- Carries one micro servo, output down, behind a bulkhead in a drone's belly. One servo latches a hatch, another works a bolt; the same part must serve both, one of them turned over.
- Datum: the servo's output axis. The bulkhead's rear face is 12 mm ahead of it.
- Servo: case 23 × 12 mm with its middle 5.3 mm to one side; ears 34 mm long; M2 screws at -19.8 and +9.2 mm.
- The bulkhead is 3 mm thick, with two slots for 8 mm tabs, at -23.3 and +12.7 mm, each 4.6 mm high.
- The servo's height must be set to the mechanism it drives, within 0.7 mm either way.
- Loads: 16 N down throughout the flight, at a point 19 mm behind the output axis and 13 mm to its + side, and 0.35 N m of servo torque.
- A tub wall stands about 20 mm behind the axis.
- 300 a year.

The unusual demand is height: the servo has to meet a mechanism whose level adds up from several pieces. So the shelf's tabs are 3 mm thick in slots 4.6 mm high. It floats while servo and mechanism are fitted, and is then bonded where they put it.

A plate is enough, laser-cut from 3 mm plywood. It measures 44 × 24 mm, which leaves nearly 6 mm of wood along each side of the servo's window. The window is 0.4 mm larger than the case, and the ears rest on the plate with M2 screws through 2.2 mm holes.

The 16 N acts 31 mm from the bulkhead, in line with one 8 × 3 mm tab. Alone, that tab would see 16 × 31 / 12 = 41 MPa, so the plate's front edge is bonded along the bulkhead too, with a 5 mm fillet of thickened epoxy on top. Without the fillet, the 3 mm edge would pull at 16 × 31 / 66 = 7.5 MPa on the bulkhead's face ply, even if all 44 mm shared the load, and that ply tears off at 2 or 3 MPa. With it the joint is 8 mm high, and the pull falls to about 1 MPa. The plate's face grain must run fore and aft, along the tabs: the 10.3 mm strip at the window's loaded end can see 16 × 25 / 15.5 = 26 MPa, and across the face grain thin three-ply breaks at about 10 MPa. The tabs sit at the plate's ends, 36 mm apart, so the servo's torque puts only about 10 N on each.

The plate is flat and its holes go straight through, so it works either way up.

CAD program (FreeCAD, mm):

```python
"""Servo shelf. A micro servo hangs in it, output down, at the origin; its tenons float, and it is bonded with the servo and the latch or bolt that it drives in place, which sets its height."""

import FreeCAD as App
import Part
from FreeCAD import Vector

HANDS = (1, -1)  # the plate's two ends, along x
PLY = 3
MAIN_Y = 391
MICRO_CASE = (23, 12, 23)
MICRO_MID = -5.3
MICRO_SCREWS = (-19.8, 9.2)
SERVO_Y = 406
SHELF_W = 44
SHELF_L = 24
SHELF_TENON = 8
SHELF_TENONS = [MICRO_MID + h * (SHELF_W - SHELF_TENON) / 2 for h in HANDS]


def holes(places, d):
    return [Part.makeCylinder(d / 2, PLY, Vector(x, y, 0)) for x, y in places]


def windows(places, width, height, radius):
    cutters = []
    for box in tenons(places, width, height):
        corners = [e for e in box.Edges if e.BoundBox.ZLength > PLY / 2]
        cutters.append(box.makeFillet(radius, corners))
    return cutters


def tenons(places, width, height):
    return [Part.makeBox(width, height, PLY, Vector(x - width / 2, y - height / 2, 0)) for x, y in places]


front = MAIN_Y + PLY - SERVO_Y
shelf = Part.makeBox(SHELF_W, SHELF_L, PLY, Vector(MICRO_MID - SHELF_W / 2, front, 0))
shelf = shelf.fuse(tenons([(x, front - PLY / 2) for x in SHELF_TENONS], SHELF_TENON, PLY))
shelf = shelf.cut(windows([(MICRO_MID, 0)], MICRO_CASE[0] + 0.4, MICRO_CASE[1] + 0.4, 0.5))
shelf = shelf.cut(holes([(x, 0) for x in MICRO_SCREWS], 2.2))

result = shelf.removeSplitter()
Part.show(result)
```
